In a motor's spring-applied holding brake, a lined disc is squeezed between a moving armature and this part, which stays still.

Datum: shaft axis and this part's friction face; positive is away from the disc.

- The lining bears on the face between 94 and 114 mm diameter, with 1,300 N. It passes 19 N m into this part.
- Three spacers, 9.85 mm in diameter, touch the face on a 63 mm radius at 30°, 150° and 270°. An M5 screw runs through each from behind.
- On the same radius at 0°, 120° and 240°, M6 screws with 10 mm heads must pass, with their key, when the closed brake is mounted.
- A splined hub, 68 mm in diameter, turns in the middle.
- The housing wall is 152 mm in diameter.
- The motor's winding starts at 6.9; nothing, screw heads included, may reach it.
- The face must be flat enough for an air gap of 0.3 mm.
- 3,000 a year.

With the winding 6.9 mm behind the friction face, raised screw heads would hit it. I make the plate 4.8 mm thick and countersink the three M5 holes, so the back is flush and 2.1 mm stay free.

Three open notches, 11.5 mm wide, let the M6 heads pass with 0.75 mm a side. They leave the weakest section, 19 mm wide. Taking the plate as a simple beam between screws 109 mm apart, with a third of the force on each span, the moment is 433 x 109 / 8 = 5.9 N m. On 74 mm³ that is 80 MPa, a third of what S235 bears.

The bore is 76 mm, 4 mm clear of the hub all round. The outside is 142 mm, which leaves 5 mm to the wall.

Mild steel plate is enough for a face that holds and seldom slides. The outline is cut from plate, and both faces are then ground, because the small air gap allows no warp.

CAD program (FreeCAD, mm):

```python
"""Brake plate."""

import math
import FreeCAD as App
import Part
from FreeCAD import Vector

CLEAR = {2: 2.2, 3: 3.4, 4: 4.5, 5: 5.5, 6: 6.6}  # clearance holes
BRAKE_D = 142
BRAKE_SCREW_R = 63
SPACER_AT = 30
BRAKE_PLATE_T = 4.8
BRAKE_PLATE_BORE = 76
ACCESS_W = 11.5  # notches that let the body screws pass, so that the brake goes in and out as a unit


def polar(radius, angle):
    return radius * math.cos(math.radians(angle)), radius * math.sin(math.radians(angle))


def angles(count, start=0):
    return [start + 360 * k / count for k in range(count)]


def circle_of(radius, count, start=0):
    return [polar(radius, angle) for angle in angles(count, start)]


def notched_ring(bore, thickness):
    """The body of armature and plate, open over the body screws."""
    ring = Part.makeCylinder(BRAKE_D / 2, thickness)
    ring = ring.cut(Part.makeCylinder(bore / 2, thickness))

    r = ACCESS_W / 2
    inner = BRAKE_SCREW_R
    outer = BRAKE_SCREW_R + 2 * ACCESS_W
    low_in, low_out = Vector(inner, -r, 0), Vector(outer, -r, 0)
    high_in, high_out = Vector(inner, r, 0), Vector(outer, r, 0)
    outline = Part.Wire([
        Part.LineSegment(low_in, low_out).toShape(),
        Part.LineSegment(low_out, high_out).toShape(),
        Part.LineSegment(high_out, high_in).toShape(),
        Part.Arc(high_in, Vector(inner - r, 0, 0), low_in).toShape(),
    ])
    notch = Part.Face(outline).extrude(Vector(0, 0, thickness))
    for angle in angles(3):
        ring = ring.cut(notch.rotated(Vector(0, 0, 0), Vector(0, 0, 1), angle))
    return ring


SUNK_HEAD = {4: 9, 5: 11.2}  # ISO 10642

plate = notched_ring(BRAKE_PLATE_BORE, BRAKE_PLATE_T)
sink_r = SUNK_HEAD[5] / 2
for x, y in circle_of(BRAKE_SCREW_R, 3, SPACER_AT):
    plate = plate.cut(Part.makeCylinder(CLEAR[5] / 2, BRAKE_PLATE_T, Vector(x, y, 0)))
    # 90 degree countersink: as deep as its radius
    plate = plate.cut(Part.makeCone(0, sink_r, sink_r, Vector(x, y, BRAKE_PLATE_T - sink_r)))

result = plate.removeSplitter()
Part.show(result)
```
